- Closes the front of an indoor wall cabinet, 520 wide and 720 high, whose front border is 25 wide all round.
- Datum: centre of the cabinet's front; x right, y up, z forward from the border, mm.
- Hinges: pin axis at x = -251, z = 13; hinges at y = -280, 0 and 280. Their fixed barrels have a radius of 5.15. Their moving halves are fixed for good to the door's inner face, at z = 20.5.
- Swing: 105° or more, without touching border or barrels.
- Latch: bought, flush, centred at x = 202, y = 0. Body 18 × 62, plus two 8 mm bosses 71 apart in height. Its 26 × 88 bezel covers the opening.
- Shut, no gap may pass a 2.5 mm probe.
- A 200 N pull at the latch.
- Made 1,500 times a year.

The hinge side decides the shape. A square flange there would have its edge 14.4 from the pin and strike the border, which is 13 away. I make that flange 20.2 deep and lean it in by 11°. Its edge then sweeps 12.4, and the flange clears the barrels by 0.6.

The rest is a tray 22 deep in 1.5 mm mild steel, laser cut and folded, since a press tool of this size wouldn't pay. The latch-side flange has a 12 return that rests on the border. Top and bottom flanges are 0.8 shorter, so the door always shuts on its latch side, and they are trimmed to follow the leaning flange.

The side flanges lap inside the end flanges. These corners are left unwelded, which saves grinding but leaves slits of 2.2, close to the probe's 2.5. The latch opening is 18.6 × 62.6, with an 8.6 slot for the bosses. Powder coating finishes it.

The part in build123d (millimetres):

```python
"""Door. A folded tray; its flanges meet in lapped corners, which are not welded.

Here z = 0 is the door's outer face, 22 in front of the cabinet's border; x and y are as in the brief.
"""

from math import radians, sin, tan
from build123d import *

T = 1.5
MID = T / 2
SEAM = 0.25
RELIEF = 3.2
BOX_W = 520
BOX_H = 720
DOOR_D, DOOR_RETURN = 22, 12
SWING_GAP, LEAN = 1.8, 11  # the hinge-side flange is lower and leans in, to swing over the jamb
END_D = DOOR_D - 0.8  # top and bottom flanges stay clear, so that the door shuts on its latch side
END_TRIM = [(0, 0), (0, -END_D), (20, -END_D), ((DOOR_D - SWING_GAP) * tan(radians(LEAN)), SWING_GAP - DOOR_D)]
LATCH_X = 202
CUTOUT_PLAY = 0.3
CASE_W = 18
CASE_H = 62
BOSS_D = 8
BOSS_PITCH = 71


def mirrored(half):
    return [(-u, v) for u, v in reversed(half)] + half


def channel_line(width, depth, t=T):
    """A channel whose web has its outer face on z = 0."""
    return mirrored([((width - t) / 2, -t / 2), ((width - t) / 2, -depth)])


FLANGE_DROP = DOOR_D - SWING_GAP - MID * (1 + sin(radians(LEAN)))
DOOR_LINE = [(MID - BOX_W / 2 + FLANGE_DROP * tan(radians(LEAN)), -MID - FLANGE_DROP), *mirrored([(BOX_W / 2 - MID, -MID)]),
             (BOX_W / 2 - MID, MID - DOOR_D), (BOX_W / 2 - DOOR_RETURN, MID - DOOR_D)]


def folded(line, width, t=T, plane=Plane.XZ):
    """A strip bent along its middle line."""
    with BuildPart() as strip:
        with BuildSketch(plane):
            with BuildLine():
                FilletPolyline(*line, radius=1.5 * t)
            trace(line_width=t)
        extrude(amount=width / 2, both=True)
    return strip.part


def tray_sides(line, width, span, t=T, relief=RELIEF, plane=Plane.XZ):
    """Two opposite sides of a tray, relieved where their bends meet its corners."""
    with BuildPart() as sides:
        add(folded(line, width, t, plane))
        split(bisect_by=Plane.XY.offset(-relief), keep=Keep.BOTTOM)
        add(folded(line, span - 2 * relief, t, plane))
    return sides.part


def latch_opening():
    with BuildSketch() as opening, Locations((LATCH_X, 0)):
        Rectangle(CASE_W + 2 * CUTOUT_PLAY, CASE_H + 2 * CUTOUT_PLAY)
        SlotCenterToCenter(BOSS_PITCH, BOSS_D + 2 * CUTOUT_PLAY, rotation=90)
    return opening.sketch


with BuildPart() as door:
    add(tray_sides(channel_line(BOX_H, END_D), BOX_W, BOX_W, plane=Plane.YZ))
    with BuildSketch(Plane.XZ), Locations((-BOX_W / 2, 0)):
        Polygon(*END_TRIM, align=None)
    extrude(amount=BOX_H, both=True, mode=Mode.SUBTRACT)
    add(tray_sides(DOOR_LINE, BOX_H - 2 * T - 2 * SEAM, BOX_H))
    extrude(latch_opening(), amount=-T, mode=Mode.SUBTRACT)

result = door.part
```
